- Carries a tool slide up and down inside a covered module: about 110 mm of stroke at 200 mm/s.
- Datum: screw axis; y toward the back, z across, x up.
- Guides: four 12 mm blocks at x ±18, z ±18, mounting faces at y 15. Each has M3 threads 15 apart along x and 20 across.
- Ball nut: body 24 mm, flange 42 with flats 30 apart, resting on the top end. M4 screws on a 32 circle, at y ±8. The screw is 12 mm thick.
- Module walls: outside at z ±44, inside at ±39, front edge at y -8.
- Fixed cover: y -17 to -20, z ±31.
- Tool slide: in front of the cover, M4 screws at x -16 and 18, z ±47.5.
- Load: 242 N upward at y -57, and 8 kg of slide and tools.
- Covered, greased; 40 a year.

The slide is in front of a fixed cover and the guides are behind it, so the carriage reaches round both edges. Two ears pass 1 mm beside the cover and 2 mm ahead of the module's walls, and end at y -23, 3 mm in front of the cover. Their M4 threads are 11 deep.

The load acts 57 mm ahead of the screw, which takes the thrust; the guides take the tilt. Over blocks 36 mm apart that gives 242 x 57 / 36 / 2 = 192 N on each, so all four are screwed to one stiff piece, 96 mm long.

A pocket 26 mm wide clears the screw and leaves a 7 mm floor. Short screws through it reach the inner guide threads; long ones from the front reach the outer. At the top a 28 mm thick wall holds the nut in an H7 bore. The part is milled from 6061-T6 from front and back and bored on end.

The model, in FreeCAD:

```python
"""Z carriage."""

import math
import FreeCAD as App
import Part
from FreeCAD import Vector

RIGHT = Vector(1, 0, 0)
FRONT = Vector(0, -1, 0)


def grid(xs, ys, zs):
    """Every point with one of these x, y and z."""
    return [Vector(x, y, z) for x in xs for y in ys for z in zs]


def both(half, middle=0):
    return (middle - half, middle + half)


PITCH = {3: 0.5, 4: 0.7, 5: 0.8, 6: 1, 8: 1.25, 16: 2}
CLEARANCE = {3: 3.4, 4: 4.5, 5: 5.5, 6: 6.6, 8: 9}
COUNTERBORE = {3: 6, 4: 7.5, 5: 9.5, 6: 11, 8: 14}
LEAD_IN = 0.5

# the rail and its guide blocks
rail_m = 3
rail_top = 13
rail_along = 15
rail_across = 20

back = 36
web = 8
half = 44
wall = 5
rail_z = 18
blocks = 18
ends = (-36, 60)
face = -15
wing = -10
ear = -23
ear_z = 47.5
ear_x = (-16, 18)
ear_m = 4
pocket = 13
floor = 7
sink = 3
cover = 31
nut = 24
circle = 32
NUT_WALL = 28

floor_y = back - web  # the rails' seat
block_y = floor_y - rail_top  # the top of the guide blocks
inside = half - wall - 1
along = [x + d for x in both(blocks) for d in both(rail_along / 2)]
outer_holes = grid(along, [face], both(rail_z + rail_across / 2))
inner_holes = grid(along, [block_y - floor], both(rail_z - rail_across / 2))
ear_holes = grid(ear_x, [ear], both(ear_z))
nut_holes = grid(
    [ends[1]],
    both(circle / 2 * math.sin(math.radians(30))),
    both(circle / 2 * math.cos(math.radians(30))),
)


def block(xs, ys, zs):
    """A box between these x, y and z."""
    return Part.makeBox(xs[1] - xs[0], ys[1] - ys[0], zs[1] - zs[0], Vector(xs[0], ys[0], zs[0]))


# Each hole is sunk into a face that looks along the way.
def drilled(points, way, d, depth):
    return [Part.makeCylinder(d / 2, depth, p, -way) for p in points]


def cleared(points, way, m, depth):
    return drilled(points, way, CLEARANCE[m], depth)


def counterbored(points, way, m, depth, sink):
    shanks = cleared(points, way, m, depth)
    heads = drilled(points, way, COUNTERBORE[m], sink)
    return [shank.fuse(head) for shank, head in zip(shanks, heads)]


def tapped(points, way, m, depth):
    core, run_out = m - PITCH[m], depth + 3 * PITCH[m]
    tools = []
    for p in points:
        thread = Part.makeCylinder(m / 2, depth, p, -way)
        drill = Part.makeCylinder(core / 2, run_out, p, -way)
        point = Part.makeCone(core / 2, 0, 0.3 * core, p - way * run_out, -way)
        tools.append(thread.multiFuse([drill, point]))
    return tools


def seated(point, way, d, depth):
    """Reamed or bored to H7, with a lead-in."""
    bore = Part.makeCylinder(d / 2, depth, point, -way)
    lead_in = Part.makeCone(d / 2 + LEAD_IN, d / 2, LEAD_IN, point, -way)
    return bore.fuse(lead_in)


part = block(ends, (wing, block_y), both(inside))
part = part.fuse(block(ends, (ear, wing), both(ear_z + 5)))
part = part.cut(block(ends, (ear, face), both(cover + 1))).removeSplitter()

# the pocket, open at the low end
pocket_end = ends[1] - NUT_WALL
pocket_y = block_y - floor
recess = block(
    (pocket_end - (ends[1] - ends[0]), pocket_end),
    (pocket_y - (block_y - ear), pocket_y),
    both(pocket),
)
corners = [e for e in recess.Edges if e.BoundBox.YLength > 1]
part = part.cut(recess.makeFillet(6.5, corners))

part = part.cut(counterbored(outer_holes, FRONT, rail_m, block_y - face, sink))
part = part.cut(cleared(inner_holes, FRONT, rail_m, floor))
part = part.cut(tapped(ear_holes, FRONT, ear_m, 11))
part = part.cut(seated(Vector(ends[1], 0, 0), RIGHT, nut, NUT_WALL + 3))
part = part.cut(tapped(nut_holes, RIGHT, 4, 12))

result = part.removeSplitter()
Part.show(result)
```
